The back of a robot hand has an opening through which its finger wires are laid and serviced. We need the lid, the same for left and right: 200 a year. Datum: wrist flange; d runs toward the fingers, h is the height above the hand's middle plane.

- Opening: d 48 to 98, 44 mm wide, corners of 10 mm radius.
- Two 6 mm posts on the centre line at d 58 and 90, tops at h 8, with 1.7 mm pilots for 2.2 × 6.5 mm tapping screws.
- The lid continues the hand's skin. Sections are superellipses (lowest and highest h, half width, exponent): d 40: −17, 16, 27, 2.3; d 62: −17, 16, 36, 2.8; d 88: −13, 14, 39, 3.5; d 110: −9.5, 10, 39, 5.
- Wire sheaths, 2 mm thick, lie beneath and need the room.
- Visitors shake this hand, so nothing may stand proud. Indoors, in plain view.

The skin and the opening are given, so the choices left are the wall, the gap and the way the screws are sunk. The lid is a curved shell, 2.5 mm thick, cut 0.3 mm smaller than the opening all round, which leaves room for paint.

The posts end well below the skin. Two 8 mm columns come down from the lid to meet them at h 8. Each has a 2.4 mm hole through 2 mm of plastic and a 4.8 mm bore above it for the head. That leaves 4.5 mm of screw in the post, and the head ends at about h 11.8, under the skin even at d 90, where the hand is thinner. Between the columns the space stays open for the sheaths.

I print it in ABS with the outside up and 0.15 mm layers, so that supports mark only the hidden face, then sand and paint it. The outline is symmetrical about the centre line, so one lid fits both hands.

The model, in build123d:

```python
"""Palm lid. The back of the hand; with it off, the palm is cleared of supports and the sheaths are laid in.

The origin is the middle of the wrist flange; d runs along -z, and h along x."""

import math
from functools import cache
from build123d import *

PALM_ROWS = [(14, -15.5, 15.5, 15.5, 2), (22, -15.5, 15.5, 17, 2), (40, -17, 16, 27, 2.3), (62, -17, 16, 36, 2.8), (88, -13, 14, 39, 3.5), (110.4, -9.5, 10, 39, 5)]
PALM_WALL, LID_HALF, LID_TOP, LID_END, LID_SEAT, LID_POSTS = 2.5, 22, 48, 98, 8, (58, 90)
CLEAR = {2: 2.4, 2.5: 2.9, 3: 3.4, 4: 4.5, 5: 5.5, 6: 6.6, 8: 9, 10: 11}


def sin(degrees):
    return math.sin(math.radians(degrees))


def cos(degrees):
    return math.cos(math.radians(degrees))


def frame(origin, z=(0, 0, 1), x=None):
    return Plane(origin=origin, x_dir=x, z_dir=z).location


def point(place, *xyz):
    return (place * Pos(*xyz)).position


def way(place, *xyz):
    return (point(place, *xyz) - place.position).normalized()


def rod(d, start, along, length):
    return Solid.make_cylinder(d / 2, length, Plane(origin=start, z_dir=along))


def bores(d, spots, z0, z1, place=Location()):
    """Round tools along the z of place, one at each spot."""
    return [rod(d, point(place, x, y, z0), way(place, 0, 0, z1 - z0), abs(z1 - z0)) for x, y in spots]


def outline(points, plane=Plane.XY):
    """A face through points (x, y), or (x, y, radius) at a rounded corner."""
    with BuildSketch(mode=Mode.PRIVATE) as sketch:
        Polygon(*[p[:2] for p in points], align=None)
        for p in points:
            if len(p) == 3:
                fillet(sketch.vertices().sort_by_distance((*p[:2], 0))[0], p[2])
    face = sketch.sketch.face()
    return plane.location * (face if face.normal_at().Z > 0 else -face)


def prism(points, plane, z0, z1):
    return Solid.extrude(outline(points, plane.offset(z0)), plane.z_dir * (z1 - z0))


def slab(x0, x1, y0, y1, radius, z0, z1, plane=Plane.XY):
    return prism([(x0, y0, radius), (x1, y0, radius), (x1, y1, radius), (x0, y1, radius)], plane, z0, z1)


def through(rows, at):
    """The row at a given first value, on smooth curves through all rows."""
    k = min(max(sum(r[0] <= at for r in rows) - 1, 0), len(rows) - 2)
    before, a, b, after = rows[max(k - 1, 0)], rows[k], rows[k + 1], rows[min(k + 2, len(rows) - 1)]
    h = b[0] - a[0]
    t = (at - a[0]) / h
    slope = lambda p, q, i: (q[i] - p[i]) / (q[0] - p[0]) * h
    return [(1 + 2 * t) * (1 - t) ** 2 * a[i] + t * (1 - t) ** 2 * slope(before, b, i) + t * t * (3 - 2 * t) * b[i] + t * t * (t - 1) * slope(a, after, i) for i in range(1, len(a))]


def reach(a, b, n, angle):
    """Radius of a superellipse with half axes a and b, at an angle from a."""
    return (abs(cos(angle) / a) ** n + abs(sin(angle) / b) ** n) ** (-1 / n)


def ring(plane, x0, x1, y0, y1, n, count=32):
    """A closed section that fills x0 to x1 and y0 to y1; n is 2 for an ellipse, and more for a fuller shape."""
    spots = [(reach(1, 1, n, t), t) for t in (k * 360 / count - 90 for k in range(count))]
    points = [plane.from_local_coords(((x0 + x1 + (x1 - x0) * r * cos(t)) / 2, (y0 + y1 + (y1 - y0) * r * sin(t)) / 2)) for r, t in spots]
    return Wire([Edge.make_spline(points, periodic=True, parameters=list(range(count + 1)))])


def steps(start, end, count):
    return [start + (end - start) * k / count for k in range(count + 1)]


SIDE = Plane.YZ  # sketches seen from outside the lid: y across, z toward the wrist


@cache
def palm_body(inset=0):
    rows = [(d, *through(PALM_ROWS, d)) for d in steps(PALM_ROWS[0][0], PALM_ROWS[-1][0] - 3 * inset, 10)]
    return Solid.make_loft([ring(Plane.XY.offset(-d), x0 + inset, x1 - inset, inset - half, half - inset, n, 24) for d, x0, x1, half, n in rows])


LID = frame((LID_SEAT, 0, 0), (1, 0, 0), (0, 0, -1))
LID_HOLES = [(depth, 0) for depth in LID_POSTS]


def lid_outline(inset=0):
    return slab(inset - LID_HALF, LID_HALF - inset, inset - LID_END, -LID_TOP - inset, 10 - inset, 0, 30, SIDE)


with BuildPart() as lid:
    add(palm_body())
    add(lid_outline(0.3), mode=Mode.INTERSECT)
    add([palm_body(PALM_WALL) - bores(8, LID_HOLES, 0, 20, LID)], mode=Mode.SUBTRACT)
    add(bores(CLEAR[2], LID_HOLES, 0, 2, LID) + bores(4.8, LID_HOLES, 2, 20, LID), mode=Mode.SUBTRACT)

result = lid.part
```
